Job: a ring round a rotor disc of a turbomolecular pump that keeps two fixed bladed discs at their distance. Two go in each pump, 3,000 a year.

Heights are from the top face of the lower bladed disc's rim.

- Bladed discs: rims 0.76 mm thick and 159.8 mm across, each in two loose halves. The upper rim's underside is at 10.74 mm.
- Ring below: under the rim it has a register 160 mm across and 1.5 mm high, on a shoulder of 165.8 mm.
- Ring above: a skirt of 160.16 mm bore hangs 1.6 mm below the upper rim's top face.
- Rotor disc: 150 mm across, from 4.7 to 9.7 mm, 49,200 rpm.
- Housing: the stack passes a 166 mm bore. Behind this ring lies a closed hollow, whose gas must not seep to the inlet.

A spring presses the stack with 110 N. If a disc bursts, fragments hit this ring at up to 820 × π × 0.150 = 386 m/s. The whole pump may weigh 21 kg, so save mass. It works in high vacuum.

The ring sets one distance, centres its neighbours and is the first thing a fragment meets. Turned from aluminium 6061-T6 it weighs about 0.1 kg; in steel it would be nearly 0.3 kg.

- **Bore, 152 mm:** leaves 1 mm round the rotor disc.
- **Outside, 165.8 mm:** slips through the housing's bore and gives a 6.9 mm wall. Whether wall and housing together hold a burst disc has to be tested.
- **Height, 10.74 mm between the rims:** places the upper bladed disc.
- **Lower skirt, 160.16 mm bore and 1.6 mm deep:** holds the two loose halves together and centres on the register below. It ends 0.66 mm above the shoulder, so the spring's force goes through the rims and clamps them.
- **Upper register, 160 mm across and 1.5 mm high:** takes the next rim and skirt in the same way.

Four 5 mm radial holes join the hollow behind the ring to this pumping stage, which empties it.

CAD program (CadQuery, mm):

```python
"""Middle spacer."""

import cadquery as cq

TIP_D = 150
GAP = 1
ROTORS = {"lower": (3.5, 36, 23, 54, 0.8), "middle": (5, 36, 28, 46, 0.8), "upper": (7, 28, 34, 35, 0.9), "inlet": (15, 14, 42, 29, 0.8)}  # height, blades, slope, root radius, thickness at the tip
STATORS = {"lower": (3.5, 20, 18, 54), "middle": (4.5, 18, 22, 46), "upper": (6, 20, 33, 34)}  # height, blades in a half, slope, root radius
SHEET = 0.76
NEST_D, NEST_H, SPACER_LIP, SPACER_D = 160, 1.5, 1.6, 165.8
BLEEDS, BLEED_D, BLEED_Z = 4, 5, 4.5  # through these the middle stages pump the hollow behind the spacers
STAGE_H = {kind: ROTORS[kind][0] + STATORS[kind][0] + 2 * GAP for kind in STATORS}


def nest(top):
    """The stepped top of a spacer, which takes a stator's rim and the next spacer."""
    return [
        (SPACER_D / 2, top - NEST_H - 0.3),
        (SPACER_D / 2 - 0.3, top - NEST_H),
        (NEST_D / 2, top - NEST_H),
        (NEST_D / 2, top - 0.2),
        (NEST_D / 2 - 0.2, top),
        (TIP_D / 2 + GAP, top),
    ]


def spacer(kind):
    points = [
        (TIP_D / 2 + GAP, 0),
        (NEST_D / 2 + 0.08, 0),
        (NEST_D / 2 + 0.08, -SPACER_LIP + 0.3),
        (NEST_D / 2 + 0.08 + 0.3, -SPACER_LIP),
        (SPACER_D / 2, -SPACER_LIP),
        *nest(STAGE_H[kind] - SHEET),
    ]
    return cq.Workplane("XZ").polyline(points).close().revolve(360, (0, 0, 0), (0, 1, 0))


part = spacer("middle")
bleed = cq.Workplane("YZ", origin=(TIP_D / 2 - 5, 0, BLEED_Z)).circle(BLEED_D / 2).extrude(15)
for i in range(BLEEDS):
    part = part.cut(bleed.rotate((0, 0, 0), (0, 0, 1), 360 * i / BLEEDS))

result = part
```
